This guard keeps feet away from the cutters of a robotic mower along its left flank and round its tail. From the floor under the front axle (x forward, y left), it must fill the space under the shell's hem at z = 117, from behind the front wheel (102 mm radius about x = 0, z = 102) to the tail at x = −445, then forward on the right until it tucks into another guard whose rear corner is open inboard of y = −199 from x = −317 back; gaps to the floor may be 60 mm at the flank and 45 mm at the tail. The chassis has bosses for 4.2 mm screws, facing down at z = 114, at (−140, 128.5), (−300, 128.5), (−360, ±128.5) and (−413.5, ±80). It meets kicks, kerbs, sun and wet grass, at 30,000 a year.

A guard this low will be kicked and dragged over kerbs, so it should bend and come back. Unfilled polypropylene does that, and one moulding covers flank and tail without a joint. The grade must be stabilised against sunlight: plain polypropylene turns brittle outdoors, and the guard would then crack at a kick.

The wall is 3 mm thick. Its lower edge is 51 mm above the floor along the flank and drops to 38 mm at the tail. At z = 101 the wall slopes inward to a flange at z = 114, 3 mm below the hem's level. Only near x = −350 does the hem stand right over the flange; elsewhere it stands over the slope, and the gap under it grows to about 16 mm at the flank's front end and at the tail. That still keeps a foot out.

The flank bosses lie some 70 mm inside the wall. Four lugs, 4 mm thick, reach in to them, each with a pair of ribs that carries a kick from the wall to the screw. Two short lugs serve the tail.

The front end starts at x = −114, clear of the wheel, and the right end stops at x = −317, inside the neighbouring guard. Both ends lean by 4°, so that the mould's halves can shut along them without rubbing.

CAD program (FreeCAD, mm):

```python
"""Skirt. Black guard along the left flank and round the tail; it ends inside the neighbouring guard on the right flank."""

import math
import FreeCAD as App
import Part
from FreeCAD import Vector


def lean(degrees):
    return math.tan(math.radians(degrees))


def both(points):
    """Points (x, y, ...) and their mirror images across the middle plane."""
    return [(p[0], side * p[1], *p[2:]) for p in points for side in (1, -1)]


WALL = 3
SKIRT = [(-80, 198, 0), (-371, 198, 30), (-431, 140, 30), (-448, 0, 600)]
SKIRT_TOP = [(-80, 168, 0), (-360, 166, 28), (-416, 122, 28), (-431, 0, 590)]
SKIRT_Z, SKIRT_FRONT, SKIRT_RIGHT_END, APRON_Z = (51, 101, 114), -114, -317, 38
END_LEAN = 4  # degrees; the skirt's ends lean, so that the mould's halves can shut along them
SIDE_Y = 128.5
TAIL_X = -413.5
SKIRT_SCREWS = [(-140, SIDE_Y), (-300, SIDE_Y), *both([(-360, SIDE_Y), (TAIL_X, 80)])]
TAB_T, TAB_HALF = 4, 8


def rim(x0, x1, y0, y1, r, z, grow=0):
    """A rectangle with round corners at height z, grown all round."""
    return rounded([(x1 + grow, y0 - grow, z), (x1 + grow, y1 + grow, z), (x0 - grow, y1 + grow, z), (x0 - grow, y0 - grow, z)], max(r + grow, 0.2) if r else 0)


def pad(x0, x1, y0, y1, z0, z1, r=0, draft=1.0):
    """A block that has this outline at z0 and narrows toward z1 by its draft."""
    return stack(rim(x0, x1, y0, y1, r, z0), rim(x0, x1, y0, y1, r, z1, -abs(z1 - z0) * lean(draft)))


def polygon(points):
    return Part.makePolygon([Vector(*p) for p in [*points, points[0]]])


def rounded(corners, radii):
    """A flat outline through corners (x, y, z), each rounded by its radius."""
    points = [Vector(*c) for c in corners]
    radii = radii if isinstance(radii, (list, tuple)) else [radii] * len(points)
    turns = []
    for k, (p, r) in enumerate(zip(points, radii)):
        back, ahead = (points[k - 1] - p).normalize(), (points[(k + 1) % len(points)] - p).normalize()
        half = back.getAngle(ahead) / 2
        turns.append((p + back * (r / math.tan(half)), p + (back + ahead).normalize() * (r / math.sin(half) - r), p + ahead * (r / math.tan(half))))
    edges = []
    for (a, m, b), r, following in zip(turns, radii, turns[1:] + turns[:1]):
        if r:
            edges.append(Part.Arc(a, m, b).toShape())
        edges.append(Part.LineSegment(b, following[0]).toShape())
    return Part.Wire(edges)


def grown(plan, by):
    """The corners (x, y) of an anticlockwise outline, with every side moved outward."""
    points = [Vector(p[0], p[1], 0) for p in plan]
    normals = [(q - p).normalize().cross(Vector(0, 0, 1)) for p, q in zip(points, points[1:] + points[:1])]
    moved = [p + (m + n) * (by / (1 + m.dot(n))) for p, m, n in zip(points, normals[-1:] + normals, normals)]
    return [(p.x, p.y) for p in moved]


def level(plan, z, grow=0, least=0.3):
    """An outline of corners (x, y, radius) at height z, grown all round; no radius shrinks below the least."""
    return rounded([(x, y, z) for x, y in grown(plan, grow)], [max(p[2] + grow, least) if p[2] else 0 for p in plan])


def whole(half):
    """An anticlockwise outline from its left half, which is listed from front to back."""
    return [*half, *((p[0], -p[1], *p[2:]) for p in half[::-1] if p[1])]


def stack(*outlines):
    return Part.makeLoft(list(outlines), True, True)


def rod(start, way, d, length):
    return Part.makeCylinder(d / 2, length, Vector(*start), Vector(*way))


def across(profile, y0, y1):
    """A side profile (x, z) drawn out from y0 to y1."""
    return Part.Face(polygon([(x, y0, z) for x, z in profile])).extrude(Vector(0, y1 - y0, 0))


def tab(at, toward, z, parting, half=TAB_HALF):
    """A lug with its top at z, from a screw's place outward by toward (x, y); it is widest at its parting line."""
    xs, ys = sorted((at[0], at[0] + toward[0])), sorted((at[1], at[1] + toward[1]))
    wide, long = (half, 7) if toward[1] else (7, half)
    return stack(*(rim(xs[0] - wide, xs[1] + wide, ys[0] - long, ys[1] + long, 2, at_z, -abs(at_z - parting) * lean(1)) for at_z in sorted({z - TAB_T, parting, z})))


def ribs_beside(at, reach, top, root, tip):
    """Two ribs that hang beside a screw and run outward to y = reach; their lower edge falls from tip to root."""
    x, y = at
    near = y - math.copysign(4, y)
    below = Part.Face(polygon([(x - 10, near, tip), (x - 10, reach, root), (x - 10, reach, root - 2), (x - 10, near, root - 2)])).extrude(Vector(20, 0, 0))
    return [pad(x + dx - 1.1, x + dx + 1.1, *sorted((near, reach)), top, root - 1, 0, 0.7).cut(below) for dx in (6.2, -6.2)]


def beyond(end):
    """The side profile of all that lies in front of a leaning end."""
    return [*((end + (low - z) * lean(END_LEAN), z) for z in (0, 130)), (0, 130), (0, 0)]


plan, top, (low, knee, high) = whole(SKIRT), whole(SKIRT_TOP), SKIRT_Z

skirt = stack(level(plan, APRON_Z, 0.8), level(plan, knee, -0.8), level(top, high))
skirt = skirt.cut(stack(level(plan, APRON_Z - 1, 0.8 - WALL), level(plan, knee - 2, -0.8 - WALL), level(top, high - WALL, -1)))
skirt = skirt.cut(stack(level(top, high - 5, -5), level(top, high + 1, -5)))
skirt = skirt.cut(across(beyond(SKIRT_FRONT), -220, 220))
skirt = skirt.cut(across([(-426, 30), (-420, low), (0, low), (0, 30)], -220, 220))
skirt = skirt.cut(across(beyond(SKIRT_RIGHT_END), -220, 0))

under_skin = stack(level(plan, knee, -1.8), level(top, high, -1), level(top, high + 1, -1.2))
tabs = [tab(at, (-3, 0) if at[0] == TAIL_X else (0, math.copysign(29, at[1])), high, high - WALL).common(under_skin) for at in SKIRT_SCREWS]
skirt = skirt.fuse(tabs).removeSplitter()

within = stack(level(plan, APRON_Z, -0.7), level(plan, knee - 1, -2.3), level(top, high - 1.5, -0.5))
ribs = [rib.common(within) for at in SKIRT_SCREWS if at[0] != TAIL_X for rib in ribs_beside(at, math.copysign(200, at[1]), high - 2, knee - 12, high - 12)]
skirt = skirt.fuse(ribs).removeSplitter()

skirt = skirt.cut([rod((*at, high - 5), (0, 0, 1), 4.6, 6) for at in SKIRT_SCREWS])

result = skirt
Part.show(result)
```
